We need the outer load-bearing wall of a pallet shuttle, two per machine, 600 a year; one drawing should serve both sides. Positions: (y from mid-length, z from belly).

Each wheel puts up to 5.7 kN on it, 59.5 outside its outer face, through a housing at (±412, 87): spigot 73.95, four M8 on 90. Bulkheads at y ±492 have slots 25.2 high at z 72 and 112. Ribs 10 thick, at y ±180, have tabs 25 high at the same heights; they stand outside the wall and carry only cover and skirt. The cover lies at z 158. The floor pan's lip, 3 thick and 24 high, is welded along the foot of the wall's inner face; where keys must pass, it is notched down to 12 high.

Lift shafts, 40 thick with 106 mm housing flanges, go in at (±270, 80). Lids of 140 x 104 close these ways in, with M4 screws at y ±63, z ±35 from there. Servo drives: M4 at y ±75 ±60, z 62 and 132. Pallet sensors: M3 at y ±425 ±12.7, z 146. Keys of up to 10 mm must reach screws inside at z 18, y -172 to -118 and 158 to 212, and at y -36, z 18 to 87.

The wall takes wheel loads standing well outside it, so I make it 10 mm S235 plate, 158 mm high, held by the bulkheads at both ends and by the floor pan along its foot. The two ribs stiffen it, but they hang on it and hold it nowhere. It is laser-cut, drilled and tapped. The 74 mm wheel seats are milled before welding and take the jig's mandrels. Pressure in a seat is only 5,700 / (74 × 10) = 7.7 MPa; the tilting moment, 5.7 kN × 59.5 mm = 339 N m, is what asks for the plate's stiffness.

Hatches of 110 x 90 mm let the lift shafts in, and housing flanges edgewise. Four M4 threads round each take a lid.

Key slots are 12 mm wide. The plate has those for both sides of the machine, so one blank serves left and right.

Slots of 10.2 x 25.2 mm locate the ribs, and end tabs locate the bulkheads. The long cut edges are brushed for the hands that reach in.

The part in CadQuery (millimetres):

```python
"""Side plate, lying flat: x here is the brief's y, from mid-length; y is its z, from the belly; z is the thickness."""

from math import asin, cos, pi, radians, sin, tan
import cadquery as cq

HEIGHT = 160
BRUSH = 0.3
PLATE = 10
COVER = 2
DECK = HEIGHT - COVER  # top of the chassis
PALLET_EYE_Y = 425
BULKHEAD_Y = 492
RIB_Y = 180
TAB, TAB_L, TAB_Z, TAB_PLAY = 25, 8, (72, 112), 0.2
WINDOW_R = 10
HATCH = (110, 90)
LID_SCREWS = [(y, z) for y in (-63, 63) for z in (-35, 35)]
ACCESS_D = 12
CLEAR = {3: 3.4, 4: 4.5, 5: 5.5, 6: 6.6, 8: 9, 10: 11, 12: 13.5}
LINK = 12.7
CHAIN_PLATE_H = 11.8
AXLE_Y = 412
AXLE_Z = 87
SPIGOT_D = 74
HOUSING_CIRCLE = 90
LIFT_Y = 270
LIFT_Z = 80
LIFT_TEETH = (16, 32)
TENSIONER_Y, TENSIONER_D, TENSIONER_TRAVEL = -36, 24, 67  # a chain tensioner; its screw travels upward
MOUNT_OFFSET, MOUNT_SCREWS, MOUNT_FOOT_Z = 10, 40, 18  # a gearmotor's mount; offset: from the motor's axis to the middle of its two screws, along the plate
TAKE_UP, LET_OFF = 13, 2  # from where a new chain is taut
MOUNT_SLOT, MOUNT_SHIFT = TAKE_UP + LET_OFF, (TAKE_UP - LET_OFF) / 2
LIFT_GEAR_Y = -160.5
TRAVEL_GEAR_Y = 200.5
GEARS = ((-1, LIFT_GEAR_Y), (1, TRAVEL_GEAR_Y))  # side, y
DRIVE_Y = 75
DRIVE_Z = 97
DRIVE_SCREWS = [(y, z) for y in (-60, 60) for z in (-35, 35)]
EYE, EYE_HOLES = (31, 16, 11), [(-12.7, -3), (12.7, -3)]
EYE_Z = DECK - 1 - EYE[1] / 2


def polar(circle, start=45):
    """Four points on a bolt circle."""
    return [(circle / 2 * cos(radians(start + 90 * k)), circle / 2 * sin(radians(start + 90 * k))) for k in range(4)]


def mirrored(half):
    """A whole outline from its right half."""
    return [*half, *[(-x, y) for x, y in reversed(half)]]


def tabbed(bottom):
    """Outline of a lengthwise plate, with its tabs for the bulkheads."""
    tabs = [(BULKHEAD_Y + out, z + up * TAB / 2) for z in TAB_Z for out, up in ((0, -1), (TAB_L, -1), (TAB_L, 1), (0, 1))]
    return mirrored([(BULKHEAD_Y, bottom), *tabs, (BULKHEAD_Y, DECK)])


def both_ends(y, z, pattern=((0, 0),)):
    """A pattern of points, placed at both ends of the plate."""
    return [(e * y + dy, z + dz) for e in (-1, 1) for dy, dz in pattern]


def access_y(side, y):
    """The middle of the slot through which a key reaches both screws of a foot."""
    return y - side * (MOUNT_OFFSET + MOUNT_SHIFT)


def pitch_radius(teeth):
    return LINK / 2 / sin(pi / teeth)


SLOPE = asin((pitch_radius(LIFT_TEETH[1]) - pitch_radius(LIFT_TEETH[0])) / (LIFT_Y - LIFT_GEAR_Y))
TENSIONER_Z = LIFT_Z + (LIFT_GEAR_Y - TENSIONER_Y) * tan(SLOPE) - (pitch_radius(LIFT_TEETH[0]) + CHAIN_PLATE_H / 2 + TENSIONER_D / 2) / cos(SLOPE)

hatches = (
    cq.Workplane("XY")
    .pushPoints(both_ends(LIFT_Y, LIFT_Z))
    .rect(*HATCH)
    .extrude(PLATE)
    .edges("|Z")
    .fillet(WINDOW_R)
)

# the outline, windows and slots, with their edges broken on both sides
plate = (
    cq.Workplane("XY")
    .polyline(tabbed(0))
    .close()
    .extrude(PLATE)
    .cut(hatches)
    .pushPoints([(e * RIB_Y, z) for e in (-1, 1) for z in TAB_Z])
    .rect(PLATE + TAB_PLAY, TAB + TAB_PLAY)
    .cutBlind(PLATE)
    .pushPoints([(access_y(side, y), MOUNT_FOOT_Z) for side, y in GEARS])
    .slot2D(MOUNT_SCREWS + MOUNT_SLOT + ACCESS_D, ACCESS_D)
    .cutBlind(PLATE)
    .pushPoints([(TENSIONER_Y, TENSIONER_Z + (TENSIONER_TRAVEL - LET_OFF) / 2)])
    .slot2D(TENSIONER_TRAVEL + LET_OFF + ACCESS_D, ACCESS_D, 90)
    .cutBlind(PLATE)
    .faces("|Z")
    .edges()
    .chamfer(BRUSH)
)

# round holes stay sharp; a tapped one has the thread's size
for diameter, points in (
    (4, both_ends(LIFT_Y, LIFT_Z, LID_SCREWS)),
    (SPIGOT_D, both_ends(AXLE_Y, AXLE_Z)),
    (8, both_ends(AXLE_Y, AXLE_Z, polar(HOUSING_CIRCLE))),
    (3, both_ends(PALLET_EYE_Y, EYE_Z, EYE_HOLES)),
    (CLEAR[4], both_ends(DRIVE_Y, DRIVE_Z, DRIVE_SCREWS)),
):
    plate = plate.pushPoints(points).circle(diameter / 2).cutBlind(PLATE)

result = plate
```
